Two of these hold a round battery housing shut from inside, one above and one below the cells, 45.5 mm from the axis. At one end each screws into an M4 hole 7.6 mm deep in the end cap; at the other an M3 screw comes through the lid. With the housing's joints closed, the two seats are 137.0 mm apart. The housing's ends must seat before the part bears on the lid, and it then works at about 750 N of tension. Inside it is dry, and the spigots leave a radius of 53 mm; the end cap's bore, behind its spigot, leaves 51 mm. We need 4,000 a year, and whoever fits them must be able to tighten them with a spanner.

The job is a long, light tension member with a male thread at one end and a female one at the other. Hexagonal 6061-T6 bar, 5.5 mm across flats, gives the spanner its grip with no milling, so a lathe finishes the part. It stays bare, as the housing is dry.

The body is 136.9 mm long, 0.1 mm less than the distance between the seats. The housing therefore closes first, and the last turn of the screw stretches the rod.

The M4 stud is 6.5 mm long and stops short of the bottom of its 7.6 mm hole. A relief 3.1 mm in diameter lets the shoulder seat squarely. That is the weakest section: 750/7.5 = 100 MPa. The other end is tapped M3, 7.5 mm deep. At 45.5 mm from the axis the corners reach 48.7 mm, clear of the spigots and, by 2.3 mm, of the end cap's bore.

CAD program (OpenSCAD, mm):

```openscad
// Battery rod.

$fn = 96;

REAR_SEAM = -45.5;
END_SEAM = -163;
TIE_AF = 5.5;
TIE_THREAD = 4;
TIE_STUD = 6.5;
TIE_GAP = 0.1;  // the rods are that much short: the tubes' ends seat first, and the rods at 750 N; their screws take 0.8 N m
LID_WEB = [-2, -4.5];
END_LEDGE = -24;
BATTERY_ROD_L = REAR_SEAM + LID_WEB[1] - END_SEAM - END_LEDGE - TIE_GAP;

TIE_D = 6.4;        // the turned outside, which chamfers the hexagon's corners
TIE_CHAMFER = 0.4;
RELIEF_D = 3.1;     // thread relief at the foot of the stud
RELIEF_W = 1.1;
eps = 0.01;

// The half section of the turned rod: radius, height.
module tie_rod_section(length) {
    c = TIE_CHAMFER;
    top = length + TIE_STUD;
    polygon([
        [0, 0],
        [TIE_D / 2 - c, 0],
        [TIE_D / 2, c],
        [TIE_D / 2, length - c],
        [TIE_D / 2 - c, length],
        [RELIEF_D / 2, length],
        [RELIEF_D / 2, length + RELIEF_W],
        [TIE_THREAD / 2, length + RELIEF_W],
        [TIE_THREAD / 2, top - c],
        [TIE_THREAD / 2 - c, top],
        [0, top]
    ]);
}

module tie_rod(length) {
    difference() {
        intersection() {
            rotate_extrude()
                tie_rod_section(length);
            translate([0, 0, -eps])
                linear_extrude(length + TIE_STUD + 2 * eps)
                    circle(r = TIE_AF / 2 / cos(30), $fn = 6);
        }
        translate([0, 0, -eps])
            cylinder(d = 3, h = 7.5 + eps);  // M3
    }
}

tie_rod(BATTERY_ROD_L);
```
